Key blades 5 to 10 mm wide are clamped between a fixed jaw and this part. Origin: middle of the key gap, on the vise plate; x points away from the fixed jaw.

- The fixed jaw's gripping face is at x = −4.5, above a key step at z = 19.5; its top is at z = 21 and it is 45 mm long. Below the step its face is at x = −3.
- Its tongue runs under this part to x = 20, 4.5 mm high. A slot in it, from x = 7.8 to 17.5 at y = −17, can take an M4 screw as opening stop.
- Two 5 mm pins at y = ±10.5, z = 10.5 reach to x = 29. Opening springs, 7.2 mm in diameter, sit round them.
- An M8 stud at y = 0, z = 10.5 pulls toward the fixed jaw with up to 1,250 N.
- A 1.5 mm stop bar lies across both jaws at y = 5, 11.5 or 18, with its lower edge at z = 18.5.
- The next vise begins at x = 43.
- 1,500 a year.

The lip must not wear or bruise, so the jaw is milled from C45, hardened and blackened.

In mid position the body runs from x = 3 to 33. A step 1.3 mm wide and 1.5 mm deep carries the key level with the fixed jaw's step and puts the lip at x = 4.3. The jaw closes 4 mm and opens 1.5 mm, which gives 4.8 to 10.3 mm at the key. At 4.8 mm its heel meets the tongue, so a 5 mm key is gripped with 0.2 mm to spare. With a step as wide as the fixed jaw's, 1.5 mm, the heel would meet the tongue at exactly 5 mm; a sure grip would start at about 5.1 mm and miss the narrowest keys by 0.1 mm.

The underside is cut away over the tongue, and the heel behind it reaches down to the plate. An M4 thread from the top takes the opening stop.

The M8 thread is 22 mm deep for the stud. The pin holes are 5.1 mm, with 8 mm spring pockets 10 mm deep, leaving 16 mm of guide. The clamping force acts above the stud, so the lip can rise by about a tenth of a millimetre; this is to be measured. Three 1.6 mm slots take the stop bar, and a small side hole oils one pin.

The part in FreeCAD (millimetres):

```python
"""Left moving jaw."""

import FreeCAD as App
import Part
from FreeCAD import Vector

PLAY = 0.05
JAW_L = 45
JAW_H = 21
MOVING_W = 30
JAW_GAP = 6
TONGUE_H = 4.5
HEEL_X = 24
STEP_W, STEP_H = 1.3, 1.5  # so narrow that a 5 mm key is gripped before the heel meets the tongue
STUD_Z = 10.5
GUIDE_Y = 10.5
SPRING_SEAT = 10
KEEPER_AT = (14, -17)
TIP_SLOTS, TIP_SLOT_W, TIP_SLOT_H = (5, 11.5, 18), 1.6, 2.5

STUD_D, STUD_DEPTH = 8, 22
STUD_DRILL, STUD_DRILL_DEPTH = 6.8, 25.75

X = Vector(1, 0, 0)
Y = Vector(0, 1, 0)
DOWN = Vector(0, 0, -1)

jaw = Part.makeBox(MOVING_W, JAW_L, JAW_H - PLAY, Vector(JAW_GAP / 2, -JAW_L / 2, PLAY))
heel = Part.makeBox(HEEL_X, JAW_L, TONGUE_H + PLAY, Vector(0, -JAW_L / 2, 0))
jaw = jaw.cut(heel)

# The step that the key lies on, and the cross slots for a tip stop.
key_step = Part.makeBox(
    JAW_GAP + 2 * STEP_W, JAW_L + 10, STEP_H,
    Vector(-JAW_GAP / 2 - STEP_W, -JAW_L / 2 - 5, JAW_H - STEP_H),
)
jaw = jaw.cut(key_step)
for y in TIP_SLOTS:
    tip_slot = Part.makeBox(
        JAW_GAP + MOVING_W, TIP_SLOT_W, TIP_SLOT_H,
        Vector(0, y - TIP_SLOT_W / 2, JAW_H - TIP_SLOT_H),
    )
    jaw = jaw.cut(tip_slot)

# Tapped stud hole, with the drill's point at its end
stud_at = Vector(JAW_GAP / 2, 0, STUD_Z)
stud_hole = Part.makeCylinder(STUD_D / 2, STUD_DEPTH, stud_at, X)
stud_drill = Part.makeCylinder(STUD_DRILL / 2, STUD_DRILL_DEPTH, stud_at, X)
drill_point = Part.makeCone(
    STUD_DRILL / 2, 0, 0.18 * STUD_DRILL, stud_at + X * STUD_DRILL_DEPTH, X
)
jaw = jaw.cut(stud_hole.fuse(stud_drill).fuse(drill_point))

# Guide holes with spring seats
for y in (-GUIDE_Y, GUIDE_Y):
    guide_at = Vector(JAW_GAP / 2, y, STUD_Z)
    guide_hole = Part.makeCylinder(5.1 / 2, MOVING_W + 1, guide_at, X)
    spring_seat = Part.makeCylinder(8 / 2, SPRING_SEAT, guide_at, X)
    jaw = jaw.cut(guide_hole.fuse(spring_seat))

# Keeper hole
keeper_at = Vector(KEEPER_AT[0], KEEPER_AT[1], JAW_H)
keeper_hole = Part.makeCylinder(4 / 2, JAW_H - TONGUE_H + 2, keeper_at, DOWN)
keeper_head = Part.makeCylinder(8.5 / 2, 2.5, keeper_at, DOWN)
jaw = jaw.cut(keeper_hole.fuse(keeper_head))

# Oil hole, into the guide hole
oil_hole = Part.makeCylinder(
    2.5 / 2, JAW_L / 2 - GUIDE_Y, Vector(21, -JAW_L / 2, STUD_Z), Y
)
jaw = jaw.cut(oil_hole)

result = jaw.removeSplitter()
Part.show(result)
```
